- One of two straps that hold a 15 kg battery pack down in its box while the box is carried, tipped or knocked.
- Datum: the box floor, at the middle of the pack's length.
- Pack: 482 mm long and 102 mm high, with a hard case. It lies on foam that is 6 mm thick when free and should be squeezed to 4 mm.
- The strap crosses the pack lengthwise.
- Room: the box's end walls stand 264 mm from the middle, and the lid is 110 mm above the floor.
- The floor can take self-clinching M4 nuts. They are reached from above.
- The pack must come out for service with a hand tool.
- 600 straps a year.

There are only 23 mm between the pack's end and the wall, and 4 mm between its top and the lid, so the strap is a thin folded hat. I cut it from 2 mm DC01, 25 mm wide, and fold it four times.

Its inner height is 106 mm, the pack plus 4 mm. Screwing the feet to the floor squeezes the 6 mm foam by a third, which keeps the pack from rattling without any adjustment. The strap's top ends 2 mm below the lid.

The legs stand 2 mm clear of the pack's ends, so tolerances on its length don't matter, yet the pack can't slide far. The feet turn outwards and stop 1 mm short of the end walls. Each has a 5 mm hole for an M4 screw, driven from above. As the pack's case is stiff, it loads the strap mostly beside the legs, where the strap is stiffest.

The part in CadQuery (millimetres):

```python
"""Battery strap."""

from math import hypot
import cadquery as cq

SHEET, BEND_R = 2, 2
HALF = SHEET / 2
BATTERY = (482, 163, 102)
PAD_FITTED = 4
STRAP_W = 25
STRAP_FOOT = 20
STRAP_GAP = 2
STRAP_LEG, STRAP_SCREW = BATTERY[0] / 2 + STRAP_GAP + HALF, BATTERY[0] / 2 + STRAP_GAP + STRAP_FOOT - 7
STRAP_TOP = PAD_FITTED + BATTERY[2] + SHEET
STRAP_END = STRAP_LEG - HALF + STRAP_FOOT
LEG_IN, LEG_OUT = STRAP_LEG - HALF, STRAP_LEG + HALF


def pair(centre, pitch):
    """Two holes side by side."""
    return [(centre[0] + u * pitch / 2, centre[1]) for u in (1, -1)]


def at(*corners):
    """Picks the edges at these (x, z) corners, on both legs."""
    return lambda e: any(hypot(abs(e.Center().x) - x, e.Center().z - z) < 0.01 for x, z in corners)


upper = [(LEG_OUT, STRAP_TOP), (LEG_OUT, SHEET), (STRAP_END, SHEET)]
lower = [(STRAP_END, 0), (LEG_IN, 0), (LEG_IN, STRAP_TOP - SHEET)]
right = upper + lower

strap = (
    cq.Workplane("XZ")
    .polyline(right + [(-x, z) for x, z in reversed(right)])
    .close()
    .extrude(STRAP_W / 2, both=True)
)

# inside and outside of the bends
strap = strap.edges("|Y").filter(at((LEG_OUT, SHEET), (LEG_IN, STRAP_TOP - SHEET))).fillet(BEND_R)
strap = strap.edges("|Y").filter(at((LEG_OUT, STRAP_TOP), (LEG_IN, 0))).fillet(BEND_R + SHEET)

screws = cq.Workplane("XY").pushPoints(pair((0, 0), 2 * STRAP_SCREW)).circle(5 / 2).extrude(SHEET)

result = strap.cut(screws)
```
